- Shields the barometer of a small quadcopter from draughts and light, while the air pressure still reaches it. The craft holds its height by this sensor.
- Datum: centre of the sensor on the circuit board's top face; mm.
- Keep 3 x 3.5 clear round the sensor: nothing may touch its port.
- A round cup under the body's roof comes down over it when the body is closed. Its rim runs from 2.3 to 3.2 radius and ends 2.2 above the board.
- It must stay in place on the board before the body is closed.
- 100,000 a year.

Air has to get in slowly and draughts not at all, so the pad is open-celled foam: the sensor breathes through its cells.

It is 3 mm thick in a space of 2.2 mm. The cup's rim squeezes it by 0.8 mm, about a quarter, and so shuts the window from above whatever the tolerance of the shells. The window is 3 x 3.5 mm with rounded corners that stay inside the rim, so the rim bears on foam all the way round.

The outside is 9 x 9.5 mm, which leaves 3 mm of foam on every side of the window and room for the cup to land off centre. The foam is self-adhesive and cut on a steel-rule die. The cut goes through foam and adhesive together, so no film is left over the port.

The part in CadQuery (millimetres):

```python
"""Sensor foam."""

import cadquery as cq

FOAM_R = 1
SENSOR_FOAM = (9, 9.5, 3)
SENSOR_WINDOW = (3, 3.5)
size = SENSOR_FOAM
window = SENSOR_WINDOW

pad = cq.Workplane("XY").box(*size, centered=(True, True, False)).edges("|Z").fillet(FOAM_R)
if window:
    opening = (
        cq.Workplane("XY")
        .rect(*window)
        .extrude(size[2])
        .edges("|Z")
        .fillet(FOAM_R / 2)
    )
    pad = pad.cut(opening)

result = pad
```
